A robot gantry's box beam, 300 mm deep from front to back, rests on two columns, and this piece joins its underside to a column's head plate. Measured back from the beam's front face, the head plate runs from -15 to 435 mm and is 520 mm wide and 30 mm thick. At one of the columns the beam ends 200 mm to one side of the head plate's middle; at the other it runs past the plate on both sides. Eight M16 × 50 bolts come up through it, 235 mm either side of the middle, at 60, 175, 285 and 400 mm. A rail cover with its screw heads hangs 6.3 mm below the beam, as far back as 28 mm. The robot can tip the beam forward with 7.5 kN m over one column. It works indoors, and 40 are needed a year.

I make this a plate of S355, 520 × 403 × 20 mm, plasma cut and welded under the beam. The holes are drilled and tapped afterwards, so welding can't pull them out of line. Its front edge starts 32 mm behind the beam's face, 4 mm clear of the rail cover, and 20 mm of thickness leaves room for the cover's screw heads. A 6 mm fillet along the front edge would run into the cover, so I leave that edge unwelded. The pad reaches 135 mm behind the beam, so the rear fillet runs on top of the pad, along the beam's lower back edge. The side fillets run under the beam along the pad's edges, except where the beam ends over the pad: there the fillet follows the beam's end, again on top of the pad.

The bolts' washers take 3 mm and the head plate 30 mm, so 17 mm of thread bites in the pad. The rear bolts lie 100 mm behind the beam, where the pad works as a bracket. If they took the whole tipping moment, they would pull 7.5 / 0.368 = 20 kN. Where the beam ends over the pad, it holds only 260 + 200 = 460 mm of the pad's width. There the pull bends the pad to 20,000 × 100 / (460 × 20² / 6) = 65 MPa, well inside S355.

The part in CadQuery (millimetres):

```python
"""Beam pad. y = 0 lies 100 mm behind the beam's front face, and y points back; z = 0 is the underside, which lies on the head plate."""

import cadquery as cq

HALF, BACK, PAD, PAD_FRONT = 260, 335, 20, -68
HEAD_SCREWS = [(x, y) for x in (-235, 235) for y in (-40, 75, 185, 300)]

result = (
    cq.Workplane("XY")
    .box(2 * HALF, BACK - PAD_FRONT, PAD, centered=(True, False, False))
    .translate((0, PAD_FRONT, 0))
    .edges("|Z")
    .fillet(10)
    .cut(cq.Workplane("XY").pushPoints(HEAD_SCREWS).circle(16 / 2).extrude(PAD))
)
```
